This wheel sits fast on a slow steel arbor, 3.02 mm thick at the seat, that turns once in 7 s and also carries the cams of a musical movement. It drives a pinion of 12 teeth, module 0.4, shifted +0.3, on an axis 18 mm away, at 6.5 times its own speed and with up to 80 N mm. Measured from the top of the bedplate, the pinion's teeth run from 0.5 to 4 mm, and another wheel turns above them from 4 mm up. A pillar and a second arbor, each 6 mm thick, stand 20 mm from the axis. Twelve a year; the room is dry and the movement lightly oiled.

6.5 x 12 is 78 teeth, shifted by -0.3 to suit the 18 mm centres. The tips then reach 15.9 mm, which clears the pillar and the arbor by 1.1 mm.

At 80 / 15.6 = 5.1 N, a face of 1.5 mm bends the teeth with about 21 MPa. So the wheel can be cut from ordinary 1.5 mm C260 sheet: laser for the outline and openings, a reamer for the 3 mm press bore, and a hob for the teeth. It fits between plate and upper wheel with over 1 mm on each side.

The load needs little of the web, so five spokes of 1.8 mm remain. Each takes 1.2 N at the rim, or about 15 MPa at the hub. The rim keeps 1.7 mm below the roots, and the inner corners are rounded by 0.6 mm.

CAD program (CadQuery, mm):

```python
"""Cam wheel. z = 0 is its lower face, 1.2 mm above the top of the bedplate."""

from math import acos, cos, degrees, pi, radians, sin, tan
import cadquery as cq


def polar(r, angle, centre=(0, 0)):
    return (centre[0] + r * cos(radians(angle)), centre[1] + r * sin(radians(angle)))


CAM_WHEEL = (0.4, 78, -0.3)
BACKLASH = 0.08  # of the module, off each gear


def tip_radius(gear):
    return gear[0] * (gear[1] / 2 + 1 + gear[2])


WHEEL_T = 1.5


def teeth(gear):
    """An involute gear with a tooth on +x."""
    m, z, shift = gear
    pitch, press = m * z / 2, radians(20)
    base, root, tip = pitch * cos(press), pitch + m * (shift - 1.25), tip_radius(gear)
    middle = (root + tip) / 2

    def half(r):
        roll = acos(min(base / r, 1))
        return degrees((pi / 2 + 2 * shift * tan(press) - BACKLASH) / z + tan(press) - press - tan(roll) + roll)

    outline = cq.Workplane("XY").moveTo(*polar(root, -half(root)))
    for k in range(z):
        a = 360 * k / z
        outline = (
            outline.threePointArc(polar(middle, a - half(middle)), polar(tip, a - half(tip)))
            .lineTo(*polar(tip, a + half(tip)))
            .threePointArc(polar(middle, a + half(middle)), polar(root, a + half(root)))
        )
        if k < z - 1:
            outline = outline.lineTo(*polar(root, a + 360 / z - half(root)))
    return outline.close()


gear = CAM_WHEEL
bore = 3
thickness = WHEEL_T
spokes = 5

crossings = (
    cq.Sketch()
    .circle(tip_radius(gear) - 2.6)
    .circle(bore / 2 + 2, mode="s")
    .parray(10, 0, 360, spokes)
    .rect(20, 1.8, mode="s")
    .reset()
    .vertices()
    .fillet(0.6)
)

result = (
    teeth(gear)
    .extrude(thickness)
    .cut(cq.Workplane("XY").circle(bore / 2).extrude(thickness))
    .cut(cq.Workplane("XY").placeSketch(crossings).extrude(thickness))
)
```
